- Holds an aileron servo inside the right wing, against the upper skin.
- Datum: the servo's output axis in its mid-plane; x aft, y down, z outward.
- Servo case: x = -21 to 6, 12 mm thick. Its lugs are 2 mm thick, with holes at x = -25 and 10, z = -16.
- Upper skin: inner face about 12 mm above the mid-plane at x = -21 and 10 mm at x = 6.
- The servo goes in from below. Screws of 2.2 x 9.5 mm come through a cover and the lugs, and reach 5 mm past the lugs' upper faces.
- Foam starts at x = -31. Between it and the hinge web, whose front face is at x = 34, the skin is bare polycarbonate of 0.38 mm.
- The pushrod pulls or pushes with 125 N at most, along x, at y = 6 and z = 0.
- 150 a year.

The 125 N of the pushrod must reach the skin without the screws carrying it in bending. The seat is therefore a channel: two end blocks with a 27.6 mm gap take the 27 mm case between them and carry its lugs directly, so the screws see mostly shear: up to 85 N each, as the pushrod runs 16 mm outward of them, and about 25 N of pull, as it runs 7 mm below the blocks' faces. Should they give, the case meets a block. Above the case a floor of roughly 3.5 to 5.5 mm joins them and follows the skin.

The block ends stand level with the lugs' upper faces, and each has a 1.7 mm pilot 6 mm deep for the 2.2 mm screws. At 65 x 16 mm the bond to the skin sees 125 / 1040 = 0.12 MPa from the force alone. The pushrod also runs about 17 mm below the skin, which adds 2.1 N m of tilt, and 16 mm beside the seat's middle, which adds 2 N m of twist: at its edges the bond sees about 0.23 MPa in shear and 0.19 MPa in peel, which epoxy holds as long as the skin stays flat. Bare skin doesn't: a seat that ended 4 mm past the lugs' holes, at x = -29 and 14, would load it with 2.1 N m / 43 mm = 49 N, which over the 20 mm to the hinge web means some 340 MPa of bending even if 60 mm of the skin's width helps, against the 60 MPa that polycarbonate bears, so the servo would rock and the aileron with it. Over the 2 mm to the foam in front only the seat's own 16 mm of width would help, which means some 130 MPa, and still 85 MPa if the aft end alone were held. The aft block therefore runs on to the web at x = 34, and the front block to the foam at x = -31, each less a bond line of 0.12 mm, and both are bonded there with filled epoxy, which also makes up for a wider gap. The foam's edge, 4 mm thick, then sees 2.1 N m / 65 mm = 32 N on 64 mm2, or 0.5 MPa in shear, which rigid foam of 150 kg/m3 holds.

It is sintered from PA12, which holds thread-forming screws and takes the skin's slope on its back without extra work.

The part in CadQuery (millimetres):

```python
"""Servo seat."""

import math
import cadquery as cq

GLUE = 0.12
UP, AFT = cq.Vector(0, 0, 1), cq.Vector(1, 0, 0)
HALF_SPAN = 2590
WING_NOSE_X, WING_TAIL_X = (305, 655), (672, 850)
WING_CHORD = (sum(WING_TAIL_X) - sum(WING_NOSE_X)) / 2
WING_Z, INCIDENCE, WING_BAY = 313, 1.8, 250
WING_THICK, WING_CAMBER = (47, 19), (8, 4)  # aerofoil
WING_SKIN = 0.38
EDGE, WING_EDGE = 1.2, 2.4  # thickness of trailing edges
SMALL_PILOT = 1.7
HINGE_SHARE = 0.75
AILERON_Y = (1860, 2440)
AILERON_HORN_Y = 1930
AILERON_SERVO_SINK = 1.8
ARM = 6
HORN = 9.5
LINK = 45
SERVO_X = (-21, 6)
SERVO_THICK = 12
SERVO_LUGS = (-25, 10)
SERVO_LUG_Z = -16
FOAM_X, WEB_X = -31, 34  # the foam's edge and the hinge web's front face, from the servo's axis


def along(pair, share):
    return pair[0] + (pair[1] - pair[0]) * share


def foil_half(share, thick, edge=EDGE):
    """Half thickness of a NACA four-digit section with a blunt trailing edge."""
    return 5 * thick * (0.2969 * share ** 0.5 - 0.126 * share - 0.3516 * share ** 2 + 0.2843 * share ** 3 - 0.1036 * share ** 4) + edge / 2 * share


def foil_rise(share, camber):
    return camber * (1 - ((share - 0.4) / (0.4 if share < 0.4 else 0.6)) ** 2)


def foil_through(points):
    """An aerofoil's outline through points from the lower trailing edge round the nose to the upper one."""
    spans = len(points) // 2
    round_nose = (points[spans + 1] - points[spans - 1]) * 0.5
    sides = [(points[:spans + 1], [points[1] - points[0], round_nose]), (points[spans:], [round_nose, points[-1] - points[-2]])]
    return cq.Wire.assembleEdges([
        *(cq.Edge.makeSpline(p, tangents=ways, parameters=list(range(spans + 1)), scale=False) for p, ways in sides),
        cq.Edge.makeLine(points[-1], points[0]),
    ])


def foil_shares(first, last, spans=12):
    """Places along the chord, closer at the nose, each with its side: -1 below, 0 the nose, 1 above."""
    return [(along((first, last), 1 - math.cos(k / spans * math.pi / 2)), (k > 0) - (k < 0)) for k in range(-spans, spans + 1)]


def wing_ends(y):
    share = y / HALF_SPAN
    nose, tail = along(WING_NOSE_X, share), along(WING_TAIL_X, share)
    return (cq.Vector(nose, y, WING_Z), cq.Vector(tail, y, WING_Z - (tail - nose) * math.tan(math.radians(INCIDENCE))),
            along(WING_THICK, share), along(WING_CAMBER, share))


def wing_point(y, share, side=0):
    """A point of the wing's mean surface, or of its upper (1) or lower (-1) one."""
    nose, tail, thick, camber = wing_ends(y)
    return nose + (tail - nose) * share + UP * (foil_rise(share, camber) + side * foil_half(share, thick, WING_EDGE))


def bays(y0, y1):
    """Stations along the span, about a chord apart."""
    count = math.ceil((y1 - y0) / WING_BAY)
    return [along((y0, y1), k / count) for k in range(count + 1)]


def under_skin(y, share, side, depth):
    """A point so far under the wing's surface, square to it."""
    way = (wing_point(y, share + 0.0001, side) - wing_point(y, share, side)).normalized()
    return wing_point(y, share, side) + (cq.Vector(way.z, 0, -way.x) * side if side else AFT) * depth


def wing_inside(y0, y1, depth):
    return cq.Solid.makeLoft([foil_through([under_skin(y, share, side, depth) for share, side in foil_shares(0, 1 - depth / WING_CHORD)]) for y in bays(y0, y1)], True)


CHORD_WAY = wing_ends(0)[1] - wing_ends(0)[0]
HINGE_WAY = (wing_point(AILERON_Y[1], HINGE_SHARE) - wing_point(AILERON_Y[0], HINGE_SHARE)).normalized()
AILERON_AT = cq.Location(cq.Plane(
    origin=wing_point(AILERON_HORN_Y, HINGE_SHARE),
    xDir=CHORD_WAY - HINGE_WAY * HINGE_WAY.dot(CHORD_WAY),
    normal=HINGE_WAY,
))
AILERON_SERVO = cq.Location(cq.Vector(-math.sqrt(LINK ** 2 - (HORN - ARM + AILERON_SERVO_SINK) ** 2), -AILERON_SERVO_SINK, 0))


def aileron_lining():
    return wing_inside(AILERON_Y[0] - 20, AILERON_Y[1] + 20, WING_SKIN + GLUE)


def make_servo_seat():
    """Bonded under the upper skin, and at its ends to the foam and the hinge web, as the bare skin can't hold it; the servo's lugs bear on its two blocks.
    It is drawn in its place in the aircraft: x aft from the nose, y to the right from the centre plane, z up. The brief's datum is the frame "servo"."""
    servo = AILERON_AT * AILERON_SERVO
    pocket = (
        cq.Workplane("XZ")
        .center(sum(SERVO_X) / 2, SERVO_LUG_Z)
        .rect(SERVO_X[1] - SERVO_X[0] + 2 * 0.3, 40)
        .extrude(SERVO_THICK / 2 + 0.2)
    )
    pilots = (
        cq.Workplane("XZ")
        .pushPoints([(x, SERVO_LUG_Z) for x in SERVO_LUGS])
        .circle(SMALL_PILOT / 2)
        .extrude(7)
    )
    seat = (
        cq.Workplane("XZ", origin=(0, -1, 0))
        .center((FOAM_X + WEB_X) / 2, SERVO_LUG_Z)
        .rect(WEB_X - FOAM_X - 2 * GLUE, 2 * 8)
        .extrude(29)
        .cut(pocket)
        .cut(pilots)
    )
    return cq.Workplane(obj=seat.val().moved(servo)).intersect(cq.Workplane(obj=aileron_lining()))


result = make_servo_seat()
```
